Vertical spindle for a bench robot's turning column, 400 a year. z = 0 is the underside of the hub that it carries.

- Hub: centre bore 30 mm, four M4 screws from above on a 47 mm circle, and a 4 mm dowel on that circle midway between two of them.
- Two ball bearings, bore 35, width 10, with upper faces at z = −15 and −41. A 16 mm spacer separates their inner rings.
- Belt pulley: bore 32, from z = −51 to −77.4, with a keyway for a 5 × 5 × 14 key.
- A lock nut M30 × 1.5, 5 thick, under the pulley clamps the whole stack.
- Cables with plugs rise through the middle. They need 20 mm clear inside plastic liners 1 mm thick.

Torque peaks at 3.5 N m; the arm tilts it with 4 N m. It must go into both bearings by hand.

Cables decide this part. The liners need a 22 mm bore, and everything else grows outwards from it. Even if only the 2 mm of wall under the keyway were there all round, peak torque would give 3500 / 1680 = 2.1 MPa, so strength is no issue.

It is turned from C45 bar, stepped so that bearings, pulley and nut go on from below: thread M30, pulley seat 31.98, journal 34.98, then a 40 mm shoulder at z = −15 that the nut pulls the bearings against. The journal's limits are 34.970 to 34.985, and a 1.5 mm taper leads it in. A standard bearing's bore may be 0.012 mm under 35, so a journal of 34.99 could be 0.002 mm too big to go in by hand. These limits give 0.003 to 0.030 mm of play.

The nut, not a press fit, holds the inner rings. Standard bearings may each be 0.12 mm narrower than 10, and the pulley must then rise by up to 0.24 mm to reach the rings. On a taper that started at z = −51, just where the pulley ends, its bore would jam after about 0.01 mm. So the pulley seat runs on by 0.5 mm to z = −50.5, with the taper from there to −49.

A 58 mm flange, 7 thick, carries the hub, with M4 threads right through it, a dowel hole and a pilot 29.97 × 5. The keyway is 3 mm deep and leaves 2 mm of wall above the bore.

The part in OpenSCAD (millimetres):

```openscad
// Spindle.

$fn = 96;

MAIN_BEARING = [35, 55, 10];
HOUSING_Z = 58;
HOUSING_LIP = 3;
SPACER_L = 16;
// the journal's play in a bearing of nominal bore, limits 0.015 to 0.030, and the length of the taper below it
JOURNAL_PLAY = 0.02;
JOURNAL_LEAD = 1.5;
SEAT_SPARE = 0.5;  // the pulley's seat runs on so far, as the pulley rises to meet narrow bearings
LOWER_BEARING_Z = HOUSING_Z + HOUSING_LIP;
UPPER_BEARING_Z = LOWER_BEARING_Z + MAIN_BEARING[2] + SPACER_L;
CIRCLIP_Z = UPPER_BEARING_Z + MAIN_BEARING[2];
SPINDLE_Z = 28.5;
SPINDLE_BORE = 22;
SPINDLE_THREAD = 30;
SPINDLE_THREAD_L = 8;
SPINDLE_RELIEF = [27.6, 3];
WHEEL_BORE = 32;
WHEEL_TOP = LOWER_BEARING_Z;
SPINDLE_NECK_D = 40;
SPINDLE_FLANGE_D = 58;
SPINDLE_FLANGE_T = 7;
SPINDLE_PILOT = 30;
SPINDLE_PILOT_L = 5;
HUB_PCD = 47;
// DIN 6885 A
KEY_W = 5;
KEY_L = 14;
KEY_SUNK = 3;
KEY_Z = 49.5;
HUB_Z = 112;
DOWEL_D = 4;
PRESS = 0.02;  // a seat for a dowel, bush or bearing is so much smaller than it
eps = 0.01;

// A hole down from z = 0, through a plate as thick as depth.
module drill(d, depth) {
    translate([0, 0, -depth - eps])
        cylinder(d = d, h = depth + 2 * eps);
}

// The outside from the bottom up, then the bore; z = 0 is the face that carries the hub.
module spindle_profile() {
    thread = SPINDLE_THREAD / 2;
    seat = WHEEL_BORE / 2 - 0.01;
    journal = (MAIN_BEARING[0] - JOURNAL_PLAY) / 2;
    pilot = SPINDLE_PILOT / 2 - 0.015;
    bore = SPINDLE_BORE / 2;
    relief = SPINDLE_Z + SPINDLE_THREAD_L;
    step = relief + SPINDLE_RELIEF[1];
    flange = HUB_Z - SPINDLE_FLANGE_T;
    top = HUB_Z + SPINDLE_PILOT_L;

    translate([0, -HUB_Z])
        polygon([
            [thread - 1, SPINDLE_Z],
            [thread, SPINDLE_Z + 1],
            [thread, relief],
            [SPINDLE_RELIEF[0] / 2, relief],
            [SPINDLE_RELIEF[0] / 2, step],
            [seat - 0.5, step],
            [seat, step + 0.5],
            [seat, WHEEL_TOP + SEAT_SPARE],
            [journal, WHEEL_TOP + SEAT_SPARE + JOURNAL_LEAD],
            [journal, CIRCLIP_Z],
            [SPINDLE_NECK_D / 2, CIRCLIP_Z],
            [SPINDLE_NECK_D / 2, flange],
            [SPINDLE_FLANGE_D / 2, flange],
            [SPINDLE_FLANGE_D / 2, HUB_Z],
            [pilot, HUB_Z],
            [pilot, top - 0.6],
            [pilot - 0.6, top],
            // the loom passes through
            [bore + 1, top],
            [bore, top - 1],
            [bore, SPINDLE_Z + 1],
            [bore + 1, SPINDLE_Z]
        ]);
}

module keyway() {
    translate([WHEEL_BORE / 2 - KEY_SUNK, 0, KEY_Z - HUB_Z])
        hull()
            for (side = [-1, 1])
                translate([0, 0, side * (KEY_L - KEY_W) / 2])
                    rotate([0, 90, 0])
                        cylinder(d = KEY_W, h = KEY_W);
}

difference() {
    rotate_extrude() spindle_profile();

    keyway();

    for (k = [0:3])
        rotate([0, 0, 45 + k * 90])
            translate([HUB_PCD / 2, 0, 0])
                drill(4, SPINDLE_FLANGE_T);

    translate([-HUB_PCD / 2, 0, 0])
        drill(DOWEL_D - PRESS, SPINDLE_FLANGE_T);
}
```
